- Holds a red aiming light and a touch probe beside the nozzle of a laser head.
- Datum: the nozzle's axis, at the shoulder where it screws up against the lens barrel. The nozzle is 28 across with an M22 spigot; the bracket is trapped at this shoulder.
- The laser's focus lies 37 below the datum.
- Aiming light: M10 nose with a nut 16 across flats, 15 g. It stands to the right and must point at the focus from 45 degrees.
- Probe: M8 nose, upright, 24 behind the axis, 25 g. Its nut is 13 across flats.
- The head accelerates at about 20 m/s² in smoke and warm air.
- One per machine, 300 a year.

The nozzle already clamps a shoulder, so the bracket can be a washer with two arms and needs no screws of its own. It has a 30 mm disc with a 22.3 hole for the spigot. A 16 wide arm runs back to an 8.3 hole at 24 for the probe. There the probe's nut clears the nozzle by about 2.5.

The other arm is 18 wide and bends down 45 degrees at 20 from the axis, beyond the nozzle's rim. The light's 10.3 hole is 12 along that tab. From there a line square to the tab meets the nozzle's axis 37 down, at the focus, so the fold sets the aim.

The fittings weigh 40 g, and at 20 m/s² they pull with 0.8 N. Sheet of 1.2 is ample, and thin sheet adds little to the lens's height. It is laser-cut DC01 with a single fold, tumbled and zinc plated.

The part in build123d (millimetres):

```python
"""Pointer bracket. Carries the pointer and the touch probe, and is clamped by the nozzle."""

import math
from build123d import *

SKIN = 1.2
HEAD_THREAD = 22
NOZZLE_D = 28
POINTER_KNEE, POINTER_ALONG = 20, 12
PROBE_BACK = 24
UP, DOWN = (Align.CENTER, Align.CENTER, Align.MIN), (Align.CENTER, Align.CENTER, Align.MAX)


def drill(d, points, on=Location(), depth=None, tip=False):
    """Holes into the face `on` of the part being built: through, or so deep."""
    with Locations(*[on * Pos(*p) for p in points]):
        if depth is None:
            Hole(d / 2)
        else:
            Cylinder(d / 2, depth, align=DOWN, mode=Mode.SUBTRACT)
        if tip:
            with Locations((0, 0, -depth)):
                Cone(0, d / 2, 0.3 * d, align=DOWN, mode=Mode.SUBTRACT)


def outline(points, radii=()):
    """A polygon, with a radius at each corner that has one."""
    turn = sum(a[0] * b[1] - a[1] * b[0] for a, b in zip(points, [*points[1:], points[0]]))
    with BuildSketch() as shape:
        Polygon(*(points if turn > 0 else points[::-1]), align=None)
        for point, radius in zip(points, radii):
            if radius:
                fillet(shape.vertices().sort_by_distance((*point, 0))[0], radius)
    return shape.sketch


def folded(points, t):
    """The section of a sheet that lies to the left of a line of corners; a third number is a rolled corner's outer radius."""
    line = [Vector(*p[:2]) for p in points]
    ways = [(b - a).normalized() for a, b in zip(line, line[1:])]
    near, far = [], []
    for point, at, a, b in zip(points, line, [ways[0], *ways], [*ways, ways[-1]]):
        across = at + Vector(-a.Y - b.Y, a.X + b.X) * (t / (1 + a.dot(b)))
        outer, turn = point[2] if len(point) > 2 else 2 * t, a.cross(b).Z
        radii = (0, 0) if abs(turn) < 1e-9 else (outer, outer - t) if turn > 0 else (outer - t, outer)
        near.append(((at.X, at.Y), radii[0]))
        far.append(((across.X, across.Y), radii[1]))
    return outline(*zip(*near, *far[::-1]))


POINTER_SEAT = Pos(POINTER_KNEE, 0, 0) * Rot(0, 45, 0) * Pos(POINTER_ALONG, 0, SKIN)  # it aims at the focus

tab = (POINTER_ALONG + 10) * math.sqrt(0.5)
with BuildPart() as bracket:
    extrude(Plane.XZ * folded([(0, 0), (POINTER_KNEE, 0), (POINTER_KNEE + tab, -tab)], SKIN), amount=9, both=True)
    Cylinder(NOZZLE_D / 2 + 1, SKIN, align=UP)
    with BuildSketch():
        with Locations((0, PROBE_BACK / 2)):
            SlotCenterToCenter(PROBE_BACK, 16, rotation=90)
    extrude(amount=SKIN)
    drill(HEAD_THREAD + 0.3, [(0, 0)])
    drill(8.3, [(0, PROBE_BACK)])
    drill(10.3, [(0, 0)], POINTER_SEAT, SKIN)

result = bracket.part
```
